A small robot's hand has fixed, curled fingers and a flat palm, and lacks a thumb. The thumb closes the grip enough to carry a 0.1 kg object, and a 15 mm rod must still pass between thumb and fingers.

Datum: centre of the wrist; x outward from the body, y up, z forward. The palm is 4.2 mm thick, centred on z = 0. It has two 1.6 mm pilot holes at (-2, -6.5) and (-7.5, -8). The thumb lies on the palm's front face; on the other hand, which is the same moulding, it lies on the opposite face. The fingers' inner surface runs from (3.5, -23.5) to (-7.5, -33.5), and they are 20.5 mm wide, z ±10.25.

The hand hits the floor in falls, so the thumb should not stand out in front of the fingers. The thigh passes 29 mm inward of the datum. The leg's lead runs outside it and comes nearer: its 4.5 mm sleeve passes 17.75 mm inward. One design for both hands, please: 2,000 a year.

The thumb is a bent band 3 to 4 mm thick that runs inward from the palm and then down toward the fingers. Its tip ends near (-14, -17), which leaves a gap of 16.8 mm to the fingers, enough for the 15 mm rod. At its furthest it reaches 16.8 mm inward, well short of the thigh and 0.9 mm clear of the sleeve on the leg's lead. That sleeve sets the reach: with its tip 2 mm further inward and 1 mm lower, the thumb would reach 18.7 mm, 1 mm too far, and beside a hanging arm, a thigh raised about 60° would rub the sleeve on it.

It is 8 mm wide. On the palm's face it reaches z 10.1, just inside the fingers' 10.25. Only the two screw heads stand 1.5 mm proud of the fingers, which I accept.

Two screws keep it from turning. The band is too narrow for them alone, so each passes through a 5.4 mm boss. A 12 mm screw goes through the 8 mm and enters the palm by 4 mm.

Both halves are alike about the middle plane, so the same piece fits either hand. ABS is enough for a load of 1 N. The mould parts on that plane, and pins from both halves meet there to form the holes, so it needs no slides.

The model, in FreeCAD:

```python
"""Thumb. x and y start at the wrist's centre; z = 0 is the thumb's own middle plane, 6.1 mm in front of the palm's."""

import math

import FreeCAD as App
import Part
from FreeCAD import Vector

CLEAR = 2.4
DRAFT = 1
THUMB_W = 8
THUMB_SCREWS = [(-2, -6.5), (-7.5, -8)]


def lean(height, angle=DRAFT):
    return height * math.tan(math.radians(angle))


def inset(corners, distance):
    """Moves the sides of a counterclockwise outline inwards; its rounded corners keep their centres."""
    moved = []
    for k, corner in enumerate(corners):
        spot = Vector(*corner[:2], 0)
        before = (spot - Vector(*corners[k - 1][:2], 0)).normalize()
        after = (Vector(*corners[(k + 1) % len(corners)][:2], 0) - spot).normalize()
        n1, n2 = Vector(-before.y, before.x, 0), Vector(-after.y, after.x, 0)
        spot = spot + (n1 + n2) * (distance / (1 + n1.dot(n2)))
        radius = corner[2] if len(corner) > 2 else 0
        if radius:
            radius += -distance if before.cross(after).z > 0 else distance
        moved.append((spot.x, spot.y, radius))
    return moved


def outline(corners, z=0):
    """A closed wire at height z through corners (x, y) or (x, y, radius)."""
    spots, legs = [Vector(c[0], c[1], z) for c in corners], []
    for k, (spot, corner) in enumerate(zip(spots, corners)):
        back, on = (spots[k - 1] - spot).normalize(), (spots[(k + 1) % len(spots)] - spot).normalize()
        radius, half = corner[2] if len(corner) > 2 else 0, math.acos(back.dot(on)) / 2
        reach, crown = radius / math.tan(half), radius / math.sin(half) - radius
        legs.append((spot + back * reach, spot + (back + on).normalize() * crown, spot + on * reach))
    edges = []
    for before, leg in zip(legs[-1:] + legs, legs):
        if (leg[0] - before[2]).Length > 1e-5:
            edges.append(Part.LineSegment(before[2], leg[0]).toShape())
        if (leg[2] - leg[0]).Length > 1e-5:
            edges.append(Part.Arc(*leg).toShape())
    return Part.Wire(edges)


def pad(corners, height, taper):
    """Raises an outline from z = 0; the taper narrows it on the way."""
    top = inset(corners, lean(height, taper))
    return Part.makeLoft([outline(corners), outline(top, height)], True, True)


def posts(points, diameter, height, taper):
    """Round posts up from z = 0, with that diameter at the start."""
    return [Part.makeCone(diameter / 2, diameter / 2 - lean(height, taper), height, Vector(x, y, 0)) for x, y in points]


band = [(-1, -4.5), (-8.5, -6), (-15, -8, 3), (-17, -15.5, 1), (-13.8, -17.5, 1), (-12.8, -11.7, 2), (-7.5, -10), (-1, -8.5)]  # its tip clears the sleeve on the leg's lead
half = pad(band, THUMB_W / 2, DRAFT)
half = half.multiFuse(posts(THUMB_SCREWS, 5.4, THUMB_W / 2, DRAFT)).removeSplitter()
for bore in posts(THUMB_SCREWS, CLEAR - 0.1, THUMB_W, -DRAFT):
    half = half.cut(bore)

thumb = half.fuse(half.mirror(Vector(0, 0, 0), Vector(0, 0, 1))).removeSplitter()

result = thumb
Part.show(result)
```
